We need the front of an electronics box that rides on a food printer's column, in full view of the user. Take the right-hand of the two slots in the column's front (M5 nuts at any height) as the upright datum and the box's foot as zero height. The column's face reaches 30 mm to the left of the slot and 10 mm to the right. A hood, 80 mm deep and 276 high, closes the other sides; its outer face stands 97 mm to the right, and it comes off separately. Two cable looms, 8 and 10 mm thick, pass through at 35 and 51 mm to the right, about 134 mm up, and are clipped behind. The part bears no load beyond a hand's push, but it meets sugar dust and damp cloths. Make 100 a year.

This is a cover that people look at and wipe, so I want a smooth white face that needs no paint. Laser-cut acrylic, 3 mm thick, gives that straight from the sheet. Its drawback is that alcohol can craze it, so it should be wiped with water and soap. Liquid threadlocker can crack it too, so its screws should have a nylon patch instead.

The panel is 115 x 277 mm. Its right edge is flush with the hood's outer face, and its height covers the hood's 276. On the left it laps 18 mm past the slot onto the column, which backs it there but for the last 2.6 mm, over the left slot.

Two 5.5 mm holes on the slot's line, 49 and 256 mm up, take M5 screws. The panel therefore stays on the column when the hood comes off, and the looms needn't be disturbed.

Both looms share one round-ended opening, 41 x 12 mm. It clears the thicker loom by about 1 mm above and below.

The part in build123d (millimetres):

```python
"""Box front. The origin lies on its back face at the box's foot, 52 to the right of the column's slot; x runs right, y up and z toward the user.
The constants are in the printer's coordinates, where that slot stands at x = 88 and the foot at z = 116."""

from build123d import *

CELL = 20
CLEAR = {2.2: 2.5, 2.5: 2.9, 2.9: 3.2, 3: 3.4, 4: 4.5, 5: 5.5}  # clearance holes
RAIL_H = 40
COLUMN_FACE = 58
COLUMN_BACK = COLUMN_FACE + RAIL_H
BOX_X, BOX_Z, BOX_T = (70, 185), (116, 393), 3
BOX_SLOT, BOX_SLOT_AT = (41, 12), (131, 250)
BOX_SCREW_Z = (165, 372)
BOX_MIDDLE = (COLUMN_BACK + BOX_X[1] - BOX_T) / 2
CUT = Mode.SUBTRACT
BOX_H = BOX_Z[1] - BOX_Z[0]
BOX_SCREW_X = COLUMN_BACK - CELL / 2


def on_box(points):
    return Locations(*[(x - BOX_MIDDLE, z - BOX_Z[0]) for x, z in points])


with BuildPart() as front:
    with BuildSketch():
        with on_box([(sum(BOX_X) / 2, sum(BOX_Z) / 2)]):
            Rectangle(BOX_X[1] - BOX_X[0], BOX_H)
        with on_box([BOX_SLOT_AT]):
            SlotOverall(*BOX_SLOT, mode=CUT)
        with on_box([(BOX_SCREW_X, z) for z in BOX_SCREW_Z]):
            Circle(CLEAR[5] / 2, mode=CUT)
    extrude(amount=BOX_T)

result = front.part
```
